A conductor is needed from the start of a transformer's middle supply winding down to its terminal, for 20.8 A, or 23.1 A on the lowest voltage setting, and 2,000 units a year. From the leg's centre line and the core's underside, the aluminium winding's bottom turn shows its face 108.3 mm forward and 20 mm to the left, at a height of 84 to 88 mm with the next turn directly above and the paper of the coil's next layer 9.5 mm in front, reaching down to 70 mm above the underside, while the terminal's flat aluminium tail is centred on the leg, its rear face 120 mm forward, and runs from 4 mm above the underside to 36 mm below it. An earthed clamp edge 107 mm forward at the height of the underside must stay at least 8 mm away, and a 200 N pull on the site cable moves the terminal by up to 0.7 mm.

Wire of 1350 aluminium, 4 mm round, welds to the aluminium at both ends. It carries 23.1/12.6 = 1.8 A/mm² at most.

The wire runs down from the winding, steps 22 mm across and forward at 60 degrees from the vertical, and runs down again behind the terminal. The two bends, of 9 mm radius, let it flex when a cable pull moves the terminal, where a straight wire would load its welds. The step is finished above the clamp's edge, which the lead then passes at 11 mm.

Both ends are flattened to 7.8 x 1.6 mm, which keeps the section and gives a flat lap for welding. The upper flat is 12 mm long but ends level with the top of the bottom turn: any higher, and its weld would short the next one. The lower flat is 40 mm long, so the wire lies against the whole tail. Each flat is turned to face its joint squarely, although the step between them runs at an angle.

CAD program (build123d, mm):

```python
"""H1 lead. Origin: the middle of its upper end, 20 to the left of the leg's centre line, 109.1 forward of it and 88 above the core's underside.

+x runs along the step: to the right, and 26.8 degrees toward the front.
"""

from math import atan2, degrees, hypot, radians, tan
from build123d import *

LEG_W, STACK, LEG_PITCH, WINDOW_H = 60, 130, 140, 220  # the windows leave each coil 3.7 a side to bulge, 11% of its build
CORE_Z = 200  # underside of the lower yoke
CLAMP_T = 4
TUBE_PLAY, TUBE_T, TUBE_R = 1, 1.5, 3
WEDGE_T = 3
BLOCK_T = 8
MARGIN = 16
SECONDARY_T, SECONDARY_TURN = 7.2, 8.2  # build of a layer and height of a turn, with 0.2 of wrap on each strand
PRIMARY_T, PRIMARY_TURN = 4, 4
PAPER_T, BARRIER_T = 0.4, 1
DUCT = 9.5  # air duct between two layers, at the front and at the back
WRAPS = (  # after each duct: corner radius, paper, layer
    (9, PAPER_T, SECONDARY_T),
    (13, BARRIER_T, PRIMARY_T),
    (16, PAPER_T, PRIMARY_T),
    (19, PAPER_T, PRIMARY_T),
    (21, PAPER_T, PRIMARY_T),
)
SECONDARY_LEAD_D, SECONDARY_LEAD_X = 8, 10
PRIMARY_LEAD_D, PRIMARY_LEAD_X = 4, -20
LEAD_PALM, LEAD_ANGLE, LEAD_KNEE_Z = 12, 60, 256
LEAD_BEND = 2.25  # bend radius in wire diameters
PALM_W, PALM_T, PALM_TAPER = 1.96, 0.4, 1.2  # in wire diameters: each end is flattened for its lap weld
STRIP_W = 28
STRIP_FRONT = -153
TERMINAL_ORDER, TERMINAL_PITCH = ("H2", "X3", "X0", "H1", "X2", "H3", "X1"), 50
TERMINAL_T = 5
TERMINAL_TAIL = 40  # the lead is welded to its last 12, so that the heat spares the strip and the bends
LEG_XS = (-LEG_PITCH, 0, LEG_PITCH)
CORE_H = WINDOW_H + 2 * LEG_W
CORE_MID = CORE_Z + CORE_H / 2
COIL_H = WINDOW_H - 2 * BLOCK_T
WINDING_H = COIL_H - 2 * MARGIN
WINDING_Z = CORE_MID - WINDING_H / 2
STRIP_Z = CORE_Z + CLAMP_T
TERMINAL_X = {name: (k - 3) * TERMINAL_PITCH for k, name in enumerate(TERMINAL_ORDER)}
TAIL_Y, TAIL_Z = STRIP_FRONT + STRIP_W + TERMINAL_T, STRIP_Z - TERMINAL_TAIL


def grown(outline, by):
    """An outline of the coil (half width, half depth, corner radius), further out all round."""
    return tuple(size + by for size in outline)


def coil_build():
    """From the leg outward: inner outline and thickness of each paper (the tube is the first), and of the layer on it."""
    papers = [((LEG_W / 2 + TUBE_PLAY, STACK / 2 + WEDGE_T, TUBE_R), TUBE_T)]
    layers = [(grown(*papers[0]), SECONDARY_T)]
    for corner, paper, layer in WRAPS:
        half_width, half_depth, _ = grown(*layers[-1])
        papers.append(((half_width, half_depth + DUCT, corner), paper))
        layers.append((grown(*papers[-1]), layer))
    return papers, layers


PAPERS, LAYERS = coil_build()
DUCT_YS = [grown(*layer)[1] for layer in LAYERS[:-1]]  # inner wall of each duct
PHASES = tuple(zip(LEG_XS, ("X3", "X2", "X1"), ("H2", "H1", "H3")))  # leg, finish of its secondary, start of its primary
LEADS = {  # diameter, upper end; a lead laps the end turn only, or its weld would short the next
    **{low: (SECONDARY_LEAD_D, (x + SECONDARY_LEAD_X, -DUCT_YS[1] - PALM_T * SECONDARY_LEAD_D / 2, WINDING_Z + SECONDARY_TURN)) for x, low, _ in PHASES},
    **{high: (PRIMARY_LEAD_D, (x + PRIMARY_LEAD_X, -DUCT_YS[2] - PALM_T * PRIMARY_LEAD_D / 2, WINDING_Z + PRIMARY_TURN)) for x, _, high in PHASES},
}


def lead_step(terminal):
    """From a lead's upper end to the tail of its terminal, in plan: how far, and at what angle."""
    d, (x, y, _) = LEADS[terminal]
    across, forward = TERMINAL_X[terminal] - x, TAIL_Y + PALM_T * d / 2 - y
    return hypot(across, forward), degrees(atan2(forward, across))


def lead_line(terminal):
    """Runs down, steps over along +x and runs on down behind its terminal."""
    _, (_, _, top) = LEADS[terminal]
    knee, (step, _) = LEAD_KNEE_Z - top, lead_step(terminal)
    return [(0, 0), (0, knee), (step, knee - step / tan(radians(LEAD_ANGLE))), (step, TAIL_Z - top)]


def palm(d, length):
    """The flattened end of a round wire, from its tip along +z to where it is round again."""
    with BuildPart() as end:
        with BuildSketch(Plane.XY.offset(length)) as flat:
            Rectangle(PALM_W * d, PALM_T * d)
        with BuildSketch(Plane.XY.offset(length + PALM_TAPER * d)):
            with BuildLine():
                for quarter in range(4):
                    CenterArc((0, 0), d / 2, 45 + 90 * quarter, 90)
            make_face()
        loft()
        extrude(flat.sketch, amount=-length)
    return end.part


terminal = "H1"

(d, _), (_, bearing) = LEADS[terminal], lead_step(terminal)
_, *knees, (step, foot) = lead_line(terminal)
upper, lower = -LEAD_PALM - PALM_TAPER * d, foot + TERMINAL_TAIL + PALM_TAPER * d
with BuildPart() as wire:
    with BuildLine(Plane.XZ):
        FilletPolyline((0, upper), *knees, (step, lower), radius=LEAD_BEND * d)
    with BuildSketch(Plane.XY.offset(upper)):
        Circle(d / 2)
    sweep()
    add(Rot(0, 0, -bearing) * Rot(180, 0, 0) * palm(d, LEAD_PALM))
    add(Pos(step, 0, foot) * Rot(0, 0, -bearing) * palm(d, TERMINAL_TAIL))

result = wire.part
```
